The brush roller of a robot vacuum is a tube, driven from one end. This cap closes that end, takes the drive, and keeps hair out of the bearing behind it.

Measured outward from the tube's end face, a driving socket 6.5 mm square begins at 4.1 mm and is 5.6 mm deep. The tube is 19.2 mm outside and 16 mm inside, with two opposite slots in its end, 3.2 mm wide and 3 mm deep. A soft skin with two bristle strips surrounds it; over the last 2.3 mm these are cut back to a 13.75 mm radius, and the cap must stop the strips from working outward. The trough around the roller has a 20.5 mm radius.

Torque peaks at 0.25 N m, at 1,200 rpm. Owners drop the roller in at a slant after cleaning. One per robot, 50,000 a year.

I want plug, drive and hair shield in one ABS moulding, glued into the tube. The plug is 15.9 mm across and 8 mm long, hollow to keep its wall near 1.6 mm.

Glue alone shouldn't carry the drive, so two lugs 3 mm wide fill the tube's slots. At 0.25 N m each takes 0.25 / 0.0174 = 14 N on about 4 mm², under 4 MPa.

Outside, a square peg enters the socket by 4.9 mm. It tapers from 6.2 mm to 5.7 at the tip, so it finds the socket when the roller comes in at a slant. A 3 mm core keeps it from sinking.

The shield is a disc 30.4 mm across and 1.8 mm thick, well inside the trough. Its rim turns back 2 mm over the cut-back ends of skin and strips, so that the strips can't creep out and hair has a corner to get round.

The part in CadQuery (millimetres):

```python
"""Drive cap. z runs outward from the middle of the roller; the tube's end face is at z = 71."""

from math import radians, tan
import cadquery as cq

DRAFT = 0.7
THIN = 1.6
ROLLER_HALF = 71
CHAMBER_Y = 75
CAP_LUG, CAP_R, CAP_RIM = 3, 15.2, 2  # the lugs key the cap to the tube, the rim traps the strips' ends
TUBE_R = 9.6


def taper(height, draft=DRAFT):
    return abs(height) * tan(radians(draft))


def roller_cap():
    """Plug, driving lugs and hair shield with its rim, for the cap that is being built."""
    plug, rim = TUBE_R - THIN - 0.05, ROLLER_HALF - CAP_RIM
    body = (
        cq.Workplane("XZ")
        .polyline([
            (0, ROLLER_HALF), (plug - 1.7, ROLLER_HALF), (plug - 1.55, ROLLER_HALF - 8),
            (plug - taper(8, 0.8), ROLLER_HALF - 8), (plug, ROLLER_HALF), (CAP_R - 1.4, ROLLER_HALF),
            (CAP_R - 1.2, rim), (CAP_R - 0.1, rim), (CAP_R, ROLLER_HALF + 1.8), (0, ROLLER_HALF + 1.8),
        ])
        .close()
        .revolve(360, (0, 0, 0), (0, 1, 0))
    )
    x0, x1 = plug - 1, TUBE_R - 0.2
    lugs = (
        cq.Workplane(cq.Plane(origin=(0, 0, ROLLER_HALF), xDir=(1, 0, 0), normal=(0, 0, -1)))
        .pushPoints([((x0 + x1) / 2, 0), (-(x0 + x1) / 2, 0)])
        .rect(x1 - x0, CAP_LUG)
        .extrude(CAP_LUG - 0.2, taper=1)
    )
    return body.union(lugs)


spigot = (
    cq.Workplane("XY", origin=(0, 0, ROLLER_HALF + 1.8))
    .rect(6.2, 6.2)
    .extrude(CHAMBER_Y + 5 - (ROLLER_HALF + 1.8), taper=2)
)

mouth, floor = ROLLER_HALF - 1, CHAMBER_Y + 3.5
bore = cq.Solid.makeCone(3 / 2, 3 / 2 - taper(floor - mouth), floor - mouth, cq.Vector(0, 0, mouth))

result = roller_cap().union(spigot).cut(cq.Workplane(obj=bore))
```
